Between the inner and outer legs of a walking toy, a frame must carry the crankshaft and the outer legs' hips. Distances outward are from the robot's middle plane; the others are from the crank axis. The gearbox offers tapered pins: two at the hips, 30 mm to front and rear and 3 mm down, 4.8 mm across at 20.1 mm and narrowing to 4.4 mm at their ends at 38 mm, and one 19.5 mm up, about 4.8 mm across, from 30 to 39.1 mm. A crank journal, 6.4 × 8.5 mm, is centred at 33.8 mm. The legs' hubs, 6 mm wide with 5 mm bores, turn at 23.1 mm (inner legs) and 44.5 mm (outer legs); on the left side a 2 mm rocker lies outside each front hub and inside each rear one, on the right side the other way round. A side plate meets the frame at 39.2 mm, above and 23 mm below the axis, and takes the hip pins' ends at 55.6 mm. Screws of 2.2 mm pass through both hips. A held leg loads a hip with about 20 N; 100,000 frames a year.

Everything hangs on four corners and a centre, so the frame is a diamond: a 1.6 mm web inside a rim 3 mm thick. ABS is stiff enough, and moulding puts all posts and bores in one piece.

The journal boss is 8.2 mm long, 0.15 mm short of the crank's web at each end. Its 6.6 mm bore is drafted from both faces. Hip columns, 8.4 mm across, set the legs' places: on the left side, the front one runs from 28.35 to 41.35 mm, the rear one from 26.25 to 39.25 mm, because the rocker changes sides.

Each column has a tapered socket for the gearbox's pin and carries the next pin outward, 4.8 mm across with a screw hole of about 2.4 mm. Held at both ends over 8.4 mm, it bends under 20 N × 8.4 / 4 = 42 N·mm, or about 4 MPa. The top sleeve slides over the gearbox's pin; the bottom post has a pilot hole for the plate's screw. Turned half round, the same frame fits the other side.

The model, in build123d:

```python
"""Middle frame, drawn for the left side: x rearward, y up, z outward from the robot's middle plane. The crank axis is at x = 0, y = 49."""

import math
from build123d import *

DRAFT = 0.6
PLAY, END_PLAY = 0.2, 0.15  # on the diameter of a pivot; at each end of a stack
LEAD_IN = 0.3
WIDE_LEAD_IN = 0.5
PILOT = 1.75
CLEAR = 2.4
HIP_Y = 30
HIP_Z = 46
CRANK_Z = 49
LINK_T = 2
LINK_GAP = 0.1
HIP_PIN_D = 4.8
HUB_HALF = 3
SLEEVE_D = 6.4
SLEEVE_L = 8.5
WEB_T = 2.2
CRANK_STEP = SLEEVE_L + WEB_T
INNER_X = 23.1
MIDDLE_X, OUTER_X = INNER_X + CRANK_STEP, INNER_X + 2 * CRANK_STEP
TOP_Z, BOTTOM_Z, POST_D, POST_JOINT_X, TOP_SLEEVE_X = 68.5, 26, 8.4, 39.2, 30
FRAME_WEB, FRAME_RIM, FRAME_RIM_W, JOURNAL_D = 1.6, 3, 1.6, 9.6
HIP_PIN_END = 55.6
SOCKET_END = 38


def boss(points, d, z0, z1, draft=DRAFT, plane=Plane.XY, mode=Mode.ADD):
    """Round bosses along the plane's normal: d across at z0, and narrowing toward z1."""
    height = abs(z1 - z0)
    tip = d - 2 * height * math.tan(math.radians(draft))
    low, high = (d, tip) if z1 > z0 else (tip, d)
    places = [Plane(plane.from_local_coords((x, y, min(z0, z1))), plane.x_dir, plane.z_dir) for x, y in points]
    add([Solid.make_cone(low / 2, high / 2, height, p) if draft else Solid.make_cylinder(d / 2, height, p) for p in places], mode=mode)


def hole(points, d, z0, z1, draft=0.0, plane=Plane.XY):
    boss(points, d, z0, z1, draft, plane, Mode.SUBTRACT)


def pilot(points, mouth, end, plane=Plane.XY):
    hole(points, PILOT, mouth, end, DRAFT, plane)


def spigot(points, d, root, tip, draft=0.0, plane=Plane.XY, size=LEAD_IN):
    """Pins with a chamfered tip."""
    neck = tip - math.copysign(size, tip - root)
    boss(points, d, root, neck, draft, plane)
    boss(points, d - 2 * abs(neck - root) * math.tan(math.radians(draft)), neck, tip, 45, plane)


def lead_in(points, d, mouth, way, size=LEAD_IN, plane=Plane.XY):
    """Chamfers on the mouths of holes that run on from there, up (1) or down (-1) the plane's normal."""
    hole(points, d + 2 * size, mouth, mouth + way * (size + 0.1), 45, plane)


def recess(points, d, mouth, end, draft=0.0, plane=Plane.XY, size=LEAD_IN):
    """Holes with a chamfered mouth."""
    hole(points, d, mouth, end, draft, plane)
    lead_in(points, d, mouth, math.copysign(1, end - mouth), size, plane)


def tapered(d, run):
    """The diameter of a drafted pin or hole, so far along it."""
    return d - 2 * run * math.tan(math.radians(DRAFT))


ROCKER_Z = -HUB_HALF - LINK_GAP
HIPS, TOP_POST, BOTTOM_POST, CRANK_AXIS = [(-HIP_Y, HIP_Z), (HIP_Y, HIP_Z)], (0, TOP_Z), (0, BOTTOM_Z), (0, CRANK_Z)
CORNERS = [HIPS[0], BOTTOM_POST, HIPS[1], TOP_POST]
HUB_SIDE, ROCKER_SIDE = HUB_HALF + END_PLAY, -ROCKER_Z + LINK_T + END_PLAY
HIP_STACKS = [(HIPS[0], HUB_SIDE, ROCKER_SIDE), (HIPS[1], ROCKER_SIDE, HUB_SIDE)]  # how far a leg reaches inward and outward along its hip pin
HIP_WAIST_X = (SOCKET_END + HIP_PIN_END) / 2  # the bore for the hip screw is drafted both ways from here


def hip_pins(leg_x, end):
    """The pins for the legs in one plane: HIP_PIN_D across where the hubs begin."""
    spigot(HIPS, tapered(HIP_PIN_D, -3), leg_x - HUB_HALF - 3, end, DRAFT)


def hip_sockets(leg_x, end, fit):
    for hip, inward, out in HIP_STACKS:
        recess([hip], tapered(HIP_PIN_D, HUB_HALF + out) + fit, leg_x + out, end, DRAFT, size=WIDE_LEAD_IN)


inside, outside = MIDDLE_X - FRAME_RIM / 2, MIDDLE_X + FRAME_RIM / 2
with BuildSketch() as diamond:
    Polygon(*CORNERS, align=None)
    offset(amount=POST_D / 2 - 0.5)
with BuildSketch() as panel:
    Polygon(*CORNERS, align=None)
    offset(amount=POST_D / 2 - 0.5 - FRAME_RIM_W)
with BuildPart() as frame:
    extrude(Pos(0, 0, inside) * diamond.sketch, amount=FRAME_RIM)
    for z in (inside, MIDDLE_X + FRAME_WEB / 2):
        extrude(Pos(0, 0, z) * panel.sketch, amount=(FRAME_RIM - FRAME_WEB) / 2, mode=Mode.SUBTRACT)
    for at, d, first, last in [(TOP_POST, POST_D, TOP_SLEEVE_X, POST_JOINT_X), (BOTTOM_POST, POST_D, inside, POST_JOINT_X),
                               (CRANK_AXIS, JOURNAL_D, MIDDLE_X - SLEEVE_L / 2 + END_PLAY, MIDDLE_X + SLEEVE_L / 2 - END_PLAY),
                               *[(hip, POST_D, INNER_X + out, OUTER_X - inward) for hip, inward, out in HIP_STACKS]]:
        boss([at], d, MIDDLE_X, first)
        boss([at], d, MIDDLE_X, last)
    hip_pins(OUTER_X, HIP_PIN_END)
    hip_sockets(INNER_X, SOCKET_END, -0.05)
    for end in (SOCKET_END, HIP_PIN_END):
        hole(HIPS, CLEAR, HIP_WAIST_X, end, -DRAFT)
    recess([TOP_POST], HIP_PIN_D + 0.1, TOP_SLEEVE_X, POST_JOINT_X, DRAFT, size=WIDE_LEAD_IN)
    pilot([BOTTOM_POST], POST_JOINT_X, inside)
    for way in (-1, 1):
        recess([CRANK_AXIS], SLEEVE_D + PLAY, MIDDLE_X + way * (SLEEVE_L / 2 - END_PLAY), MIDDLE_X, DRAFT)

result = frame.part
```
